At one end of a punch press's frame, a column web lies 40 mm back between two thick side plates. The upper part of this recess needs a cover.

- The side plates' ends are flat, upright bands, from 275 to 325 mm on each side of the frame's middle.
- Cover the recess from 1540 to 1945 mm above the floor.
- Above it, a curved cover begins at 1952 mm. Its outer face stands 2 mm proud of the bands, and the two should look like one surface.
- It carries no load but its own weight and an occasional knock.
- One person must be able to take it off from outside with a hand tool.
- The hall has oil mist and metal dust.
- 40 are needed a year.

This is a flat sheet of 630 x 415 mm, laser-cut from DC01 and powder-coated against the oil mist. At 40 a year that needs no tooling.

It is 2 mm thick, so its face lies flush with the curved cover above. It ends at 1950 mm, which leaves a gap of about 2 mm between the two for coating and tolerances.

The width of 630 mm laps each side plate by 40 mm and stops 10 mm short of the frame's outer faces, so no edge sticks out at the corners.

Four M6 button screws hold it, 300 mm to each side of the middle. That is the centre of each 50 mm band, where a tapped hole has most steel round it. The screws sit 15 mm in from the sheet's edges.

The cover weighs 630 x 415 x 2 x 7.85e-6 = 4.1 kg, so one person can hold it while turning the screws.

The part in CadQuery (millimetres):

```python
"""Upper end cover."""

import cadquery as cq

SHEET = 2  # thickness of the cover
FRAME_X = 2450
FRAME_Y = 325
SIDE_PLATE = 50
END_COVERS, END_COVER_Y = ((130, 1245), (1535, 1950)), FRAME_Y - SIDE_PLATE / 2
COVER_Y = (10 - FRAME_Y, FRAME_Y - 10)
CLEARANCE = {4: 4.5, 5: 5.5, 6: 6.6, 8: 9, 10: 11, 12: 13.5, 16: 17.5, 20: 22}

k = 1
z0, z1 = END_COVERS[k]

result = (
    cq.Workplane("YZ", origin=(FRAME_X, 0, (z0 + z1) / 2))
    .rect(COVER_Y[1] - COVER_Y[0], z1 - z0)
    .extrude(SHEET)
    .faces(">X")
    .workplane()
    .rarray(2 * END_COVER_Y, z1 - z0 - 30, 2, 2)
    .hole(CLEARANCE[6])
)
```
